A robot mower's electronics housing needs a cover that keeps out hose water and rain, 10,000 times a year. With x from the centreline to the mower's left and y rearward from the front axle, the housing's wall runs through (±58, −74), (±102, −26) and (±102, 408), with a 13 mm flange outside it and a 3 mm silicone cord in a 2.25 mm deep groove; screws stand at (±34, −81), at x ±109 for y 0, 80, 160, 240 and 320, and at (±60, 415) and (0, 415). The body shell's rear posts bear 16 mm above the cover's underside at (±109.7, 190) and (±109.7, 380), its front screws pass at (±92.7, −47.6), two sockets need 24 mm holes at (0, 30) and (−69, 270), a vent needs 8 mm at (69, 215), and the battery leaves no room below.

The underside must be flat, both for the cord and for the battery beneath, so all the stiffening goes on top.

The cover is a 3 mm plate moulded in PP-GF30. Between screws 80 mm apart the cord tries to bow it. Six cross ribs and four lengthwise rows, 2.2 mm thick and 6 mm high, hold it down. Ribs on a roof would collect water, so each lengthwise rib stops about 5 mm short of the next cross rib and lets rain run off to the sides.

Four hollow towers, 13 mm high, carry the shell's rear posts and guide their long screws. The front posts stand directly on the plate. The sockets and the vent sit in plain round holes with flat plate around them for their seals.

The model, in FreeCAD:

```python
"""Tub lid, the housing's cover. z runs up from the ground, and the underside lies at z = 262."""

from math import atan2, degrees, radians, tan

import FreeCAD as App
import Part
from FreeCAD import Vector

SIDES = (1, -1)
DRAFT = 1.5
RIB_DRAFT = 0.6
WALL = 3
CLEAR = {2.9: 3.2, 3: 3.4, 3.5: 3.9, 4: 4.5, 4.2: 4.6, 4.8: 5.3, 5: 5.5}


def slope(angle):
    return tan(radians(angle))


FRONT_POSTS, REAR_POSTS, LID_TOWER_H = [(s * 92.7, -47.6) for s in SIDES], [(s * 109.7, y) for s in SIDES for y in (190, 380)], 13
SHELL_POSTS = FRONT_POSTS + REAR_POSTS
ROOF_HOLES = [(0, 30), (0, 330)]
TUB_RIM_Z = 262
TUB_PLAN = [(58, -74), (102, -26)]
TUB_BACK_Y = 408
FLANGE_W = 13
LID_TOP = TUB_RIM_Z + WALL
LID_SCREWS = [(s * x, y) for s in SIDES for x, y in ((34, -81), (109, 0), (109, 80), (109, 160), (109, 240), (109, 320), (60, 415))] + [(0, 415)]
SOCKET_D = 24
LID_SOCKETS = [ROOF_HOLES[0], (-69, 270)]
LID_VENT = (69, 215)
LID_RIB_X, LID_RIB_Y, LID_DRAIN_W = (-98, -40, 40, 98), (0, 80, 160, 240, 300, 400), 6


def both_sides(half):
    """A closed outline from its half at +x."""
    return list(half) + [(-x, y) for x, y in reversed(half)]


def outline(points, z, r=0, grow=0):
    """A wire at height z from counterclockwise corner points, grown outward, with rounded corners."""
    corners = [Vector(x, y, z) for x, y in points]
    arcs, ends = [], []
    for i, p in enumerate(corners):
        u = p - corners[i - 1]
        v = corners[(i + 1) % len(corners)] - p
        n1 = Vector(u.y, -u.x, 0).normalize()
        n2 = Vector(v.y, -v.x, 0).normalize()
        center = p + (n1 + n2) * ((grow - r) / (1 + n1.dot(n2)))
        ends.append((center + n1 * r, center + n2 * r))
        if r:
            arcs.append(Part.makeCircle(r, center, Vector(0, 0, 1), degrees(atan2(n1.y, n1.x)), degrees(atan2(n2.y, n2.x))))
    if not r:
        return Part.makePolygon([start for start, end in ends] + [ends[0][0]])
    edges = []
    for i, arc in enumerate(arcs):
        edges += [arc, Part.LineSegment(ends[i][1], ends[(i + 1) % len(ends)][0]).toShape()]
    return Part.Wire(edges)


def prism(points, wide, narrow, draft=0, r=0, grow=0):
    """The outline, extruded from height wide to height narrow, and drafted that way."""
    inset = abs(narrow - wide) * slope(draft)
    return Part.makeLoft([outline(points, wide, r, grow), outline(points, narrow, max(r - inset, 0), grow - inset)], True, True)


def posts(spots, root, tip, d, draft=RIB_DRAFT):
    """Round bosses or cored holes of diameter d at the tip, growing toward the root."""
    height, way = abs(tip - root), Vector(0, 0, 1 if tip > root else -1)
    wide = d / 2 + height * slope(draft)
    if draft:
        return [Part.makeCone(wide, d / 2, height, Vector(x, y, root), way) for x, y in spots]
    return [Part.makeCylinder(d / 2, height, Vector(x, y, root), way) for x, y in spots]


def holes(spots, mouth, floor, d):
    return posts(spots, mouth, floor, d, 0)


def rib(a, b, root, tip, t, draft=RIB_DRAFT):
    """A drafted rib from a to b, t thick at its root."""
    side = Vector(b[1] - a[1], a[0] - b[0], 0).normalize() * (t / 2)
    corners = [(p[0] + k * side.x, p[1] + k * side.y) for p, k in ((a, 1), (b, 1), (b, -1), (a, -1))]
    return prism(corners, root, tip, draft)


lid = prism(both_sides(TUB_PLAN + [(TUB_PLAN[1][0], TUB_BACK_Y)]), TUB_RIM_Z, LID_TOP, DRAFT, 12 + FLANGE_W, FLANGE_W)

added = []
for x in LID_RIB_X:  # with gaps that let rain run off
    for y0, y1 in zip(LID_RIB_Y, LID_RIB_Y[1:]):
        added.append(rib((x, y0), (x, y1 - LID_DRAIN_W), LID_TOP - 1, LID_TOP + 6, 2.2))
for y in LID_RIB_Y:
    added.append(rib((-99.5, y), (99.5, y), LID_TOP - 1, LID_TOP + 6, 2.2))
added += posts(REAR_POSTS, LID_TOP - 1, LID_TOP + LID_TOWER_H, 9)
lid = lid.multiFuse(added).removeSplitter()

cuts = holes([LID_VENT], TUB_RIM_Z, LID_TOP, 8)
cuts += holes(LID_SCREWS, TUB_RIM_Z, LID_TOP, CLEAR[3.5])
cuts += posts(SHELL_POSTS, LID_TOP + LID_TOWER_H, TUB_RIM_Z, CLEAR[4.2] - 0.1)
cuts += holes(LID_SOCKETS, TUB_RIM_Z, LID_TOP, SOCKET_D)
lid = lid.cut(cuts).removeSplitter()

result = lid
Part.show(result)
```
